- Holds the wall-side edge of a sheet cover on the side of a facade robot's welded aluminium frame.
- Datum: x = 0 on the outer face of the frame's 10 mm side plate, y = 0 on the cover's outer face, z = 0 at the tab's middle.
- The side plate ends at y = -6. The cover is 2 mm thick.
- M4 screws enter from the cover side. Lower places use (x 15, z 0); middle places use that and (45, ±11); upper places use (45, 11).
- Three places on the right side and three, mirrored, on the left: six a year.
- Load: a hand's pull of 100 N at a screw. Rain.

Six places with three screw patterns could mean several parts. I put all three holes in one plate. The pattern is the same above and below its middle, so the plate turned over also serves the left side.

It is a 60 × 40 mm piece of 10 mm 6061, laser-cut from the same plate as the frame and welded to it. The holes are tapped M4 right through, so no loose nut hides behind the cover.

The tab's face lies at y = -2, against the inside of the sheet. Of its 10 mm thickness, 6 mm overlaps the side plate. A pull of 100 N at 45 mm gives 4.5 N m there; on 40 × 6 mm that is 19 MPa, low even for aluminium softened by welding. The outer screws keep 15 mm to the end.

The part in CadQuery (millimetres):

```python
"""Pod tab."""

import cadquery as cq

PLATE, SKIN = 10, 2  # structural plate and cover sheet
POD_TAB = (60, 40)
POD_TAB_HOLES = [(15, 0), (45, -11), (45, 11)]

# XZ faces -y, so the plate grows away from the skin
result = (
    cq.Workplane("XZ", origin=(0, -SKIN, 0))
    .center(POD_TAB[0] / 2, 0)
    .rect(*POD_TAB)
    .center(-POD_TAB[0] / 2, 0)
    .pushPoints(POD_TAB_HOLES)
    .circle(4 / 2)
    .extrude(PLATE)
)
```
